- Through this fitting air is drawn out of a glass instrument sphere to 0.2 bar absolute, and later let back in. It must hold the vacuum by itself while the pump is taken off and a cap screwed on.
- Datum: its shoulder, which sits on a 6 mm adapter with a 15 x 2 O-ring in its face.
- Below the shoulder: adapter 6, glass 22.3 with a 12.5 mm lined hole, then pad, washer, disc spring and nut, 14.1 together. The nut's thread is 7/16-20 UNF.
- Above: a cap with an M24 x 1 thread 10 mm long and a flat floor 11.5 mm deep. It seals on a second 15 x 2 O-ring.
- Valve parts: rubber ball 4.5 mm, spring 4.4 mm across giving 3.4 N, hollow M6 x 6 screw.
- Outside: seawater at 113 MPa.
- 10 a year.

The sea presses the port onto its adapter and the cap onto the port, so both seals are face seals. Titanium grade 2 withstands seawater.

The stack below the shoulder is 42.4 mm, so the stem is 45 mm, threaded over its last 30 mm. A 25 mm hexagon covers the adapter's O-ring and takes a spanner. Above it the boss has 22 mm necks on both sides of its M24 thread, and the second O-ring's groove, 1.5 mm deep, in its top face.

For the valve, a 5 mm bore from below meets a 3.5 mm hole, and the rim between the drill's cone and that hole is the ball's seat. It must be smooth and free of burrs. Air pushes on the ball with 0.08 x 9.6 = 0.8 N against the spring's 3.4 N. A pin through the 8 mm bore on top opens it.

At that bore the neck's hoop stress is 2 x 113 / (1 - (8/22)²) = 260 MPa, near the 275 MPa yield. Inside the O-ring's groove it passes yield locally, so the port needs a proof test.

It is turned from hexagon bar, stem first; the groove is milled.

The model, in build123d:

```python
"""Purge port. A spring holds the ball up against its seat. A pin pushes it open from outside, to draw the vacuum or to let the air back in."""

from build123d import *

PITCH = {3: 0.5, 4: 0.7, 5: 0.8, 6: 1, 8: 1.25}
UNF_D = 11.1
GROOVE_D, GROOVE_W, GROOVE_DEEP = 17.3, 2.5, 1.5  # face groove for the 15 x 2 O-ring
HEX_H = 7
PURGE_AF = 25
PURGE_D = 24
PURGE_H = 12
PURGE_NECK = 3
PURGE_NECK_D = 22
PURGE_ROOM = 8
PURGE_DEEP = 11
PURGE_BORE = 5
PURGE_BORE_DEEP = 36
PURGE_SEAT = 3.5
PURGE_SCREW_L = 6
UP = (Align.CENTER, Align.CENTER, Align.MIN)
Z = Vector(0, 0, 1)


def at(origin, z=Z, x=None):
    return Location(Plane(origin=origin, z_dir=z, x_dir=x))


def jig_hole(point, along, d, depth, **more):
    """One hole of a drilling jig. With "tap", the thread is drawn at its major diameter down to "tap_depth"."""
    return {"at": list(point), "along": list(along), "d": d, "depth": depth, **more}


def tapped(point, along, size, deep, pitch=None):
    pitch = pitch or PITCH[size]
    return jig_hole(point, along, round(size - pitch + 0.01, 1), deep + 3 * pitch, tap=size, tap_depth=deep, pitch=pitch)


def drilled(holes):
    """What the drills and taps of a jig take away."""
    cuts = []
    for hole in holes:
        r, depth = hole["d"] / 2, hole["depth"]
        point = 0 if hole.get("angle") == 180 else 0.6 * r
        mouth = [(hole["tap"] / 2, 0), (hole["tap"] / 2, hole["tap_depth"]), (r, hole["tap_depth"])] if "tap" in hole else [(r, 0)]
        outline = [(0, -1), (mouth[0][0], -1), *mouth[1:], (r, depth), (0, depth + point)]
        section = Face(Wire.make_polygon([(u, 0, v) for u, v in outline]))
        cuts.append(at(hole["at"], hole["along"]) * Solid.revolve(section, 360, Axis.Z))
    return cuts


def hexagon(af, height, z=0):
    with BuildPart() as prism:
        with BuildSketch(Plane.XY.offset(z)):
            RegularPolygon(af / 2, 6, major_radius=False)
        extrude(amount=height)
    return prism.part


def face_groove():
    return make_washer(GROOVE_D + GROOVE_W, GROOVE_D - GROOVE_W, GROOVE_DEEP)


def make_washer(outer, bore, t):
    with BuildPart() as washer:
        Cylinder(outer / 2, t, align=UP)
        Hole(bore / 2)
    return washer.part


PURGE_TOP = HEX_H + PURGE_H
PURGE_STEM_L = 45
PURGE_STEM = [(UNF_D / 2 - 1, -PURGE_STEM_L), (UNF_D / 2, 1 - PURGE_STEM_L), (UNF_D / 2, 0)]
PURGE_BOSS = [(PURGE_NECK_D / 2, PURGE_TOP), (PURGE_NECK_D / 2, PURGE_TOP - PURGE_NECK + 0.5), (PURGE_D / 2, PURGE_TOP - PURGE_NECK - 0.5), (PURGE_D / 2, HEX_H + PURGE_NECK), (PURGE_NECK_D / 2, HEX_H + PURGE_NECK), (PURGE_NECK_D / 2, HEX_H)]
PURGE_SEAT_Z = PURGE_BORE_DEEP - PURGE_STEM_L + 0.6 * (PURGE_BORE - PURGE_SEAT) / 2
PURGE_HOLES = [
    jig_hole((0, 0, PURGE_TOP), (0, 0, -1), PURGE_ROOM, PURGE_DEEP), jig_hole((0, 0, PURGE_TOP), (0, 0, -1), PURGE_SEAT, PURGE_TOP - PURGE_SEAT_Z + 1),
    {**tapped((0, 0, -PURGE_STEM_L), (0, 0, 1), 6, PURGE_SCREW_L + 2), "depth": PURGE_BORE_DEEP},
]

with BuildPart() as port:
    add(hexagon(PURGE_AF, HEX_H))
    with BuildSketch(Plane.XZ):
        Polygon((0, -PURGE_STEM_L), *PURGE_STEM, (PURGE_NECK_D / 2, 0), *PURGE_BOSS[::-1], (0, PURGE_TOP), align=None)
    revolve(axis=Axis.Z)
    with Locations((0, 0, PURGE_TOP - GROOVE_DEEP)):
        add(face_groove(), mode=Mode.SUBTRACT)
    add(drilled(PURGE_HOLES), mode=Mode.SUBTRACT)

result = port.part
```
